Two toothed belts run side by side round each of a conveyor's two shafts. Please design the plain drums that fill the shaft beside the belt pulleys and stop the belts from wandering sideways.

The shaft is 25 mm and turns at about 29 rpm; it has no keyway where the drums sit. The pulleys are 52 mm wide, with tooth tips at a radius of 65.9 mm, and the belt's back runs at 67.9 mm. One drum fills the 62 mm between the two pulleys. One more stands outside each pulley, where 72 mm is free up to the end plate. Plates carried by the belts pass at a radius of 75 mm. At the driven shaft the conveyor's side guides also reach over the outer drums; their nearest edge is 69.8 mm from the shaft's axis.

The pulleys sit on keys and have no screws of their own, so the drums beside them must also keep them in place along the shaft. The only load is sideways, from the belt's edge and through the pulleys. A drum must not creep along the shaft, and must come off for a pulley change. Three to a shaft, 120 a year.

The middle gap sets the length at 62 mm, and the same drum fits outside the pulleys with 10 mm to spare. One part therefore does for all three places. The outer drums are pushed up against their pulleys before their screws are tightened, so that the spare 10 mm lies at the end plate and the pulleys cannot move.

At 136 mm diameter the rim stands 2.1 mm above the pulley's tooth tips, level with the belt's back. Its edge has a 1 mm chamfer, so the flat face ends 1.1 mm above the tips; that still meets the belt's teeth and over half of its 2 mm back. That makes it a flange for the belt, and still leaves 7 mm under the passing plates. The side guides at the driven shaft are closer, at 1.8 mm, so the rim should not grow.

It is turned from 6061 bar as a cup: a 16 mm web at one end and a 6 mm wall. Solid, it would weigh 2.3 kg; hollowed out it is about 0.9 kg, which the drive has to start and stop at every step.

An M8 set screw through the web holds it on the shaft, since there is no key. The outer 36 mm of that hole is opened to 9 mm, so the screw drops straight to its thread near the bore. The bore is 25.02 mm and slides on by hand.

CAD program (FreeCAD, mm):

```python
"""Drum. A plain cup beside a pulley, which keeps the belt in its track."""

import FreeCAD as App
import Part
from FreeCAD import Vector

X = Vector(1, 0, 0)
Z = Vector(0, 0, 1)
CLEAR = {3: 3.4, 4: 4.5, 5: 5.5, 6: 6.6, 8: 9, 10: 11}
SHAFT_D = 25
DRUM_D, DRUM_W, DRUM_WEB, DRUM_WALL, DRUM_RELIEF = 136, 62, 16, 6, 36


def drilled(shape, points, way, d, depth):
    """Drills holes of the given depth, with the drill starting 1 mm outside."""
    for p in points:
        shape = shape.cut(Part.makeCylinder(d / 2, depth + 1, Vector(*p) - way, way))
    return shape


def turned(profile):
    """Revolves (radius, z) points about Z."""
    points = [Vector(x, 0, z) for x, z in profile]
    face = Part.Face(Part.makePolygon(points + points[:1]))
    return face.revolve(Vector(0, 0, 0), Z, 360)


r, bore, inner = DRUM_D / 2, SHAFT_D / 2 + 0.01, DRUM_D / 2 - DRUM_WALL
drum = turned([(bore + 0.5, 0), (r - 1, 0), (r, 1), (r, DRUM_W - 1), (r - 1, DRUM_W), (inner, DRUM_W), (inner, DRUM_WEB), (bore, DRUM_WEB), (bore, 0.5)])
drum = drilled(drum, [(r, 0, DRUM_WEB / 2)], -X, 8, r)
drum = drilled(drum, [(r, 0, DRUM_WEB / 2)], -X, CLEAR[8], DRUM_RELIEF)

result = drum.removeSplitter()
Part.show(result)
```
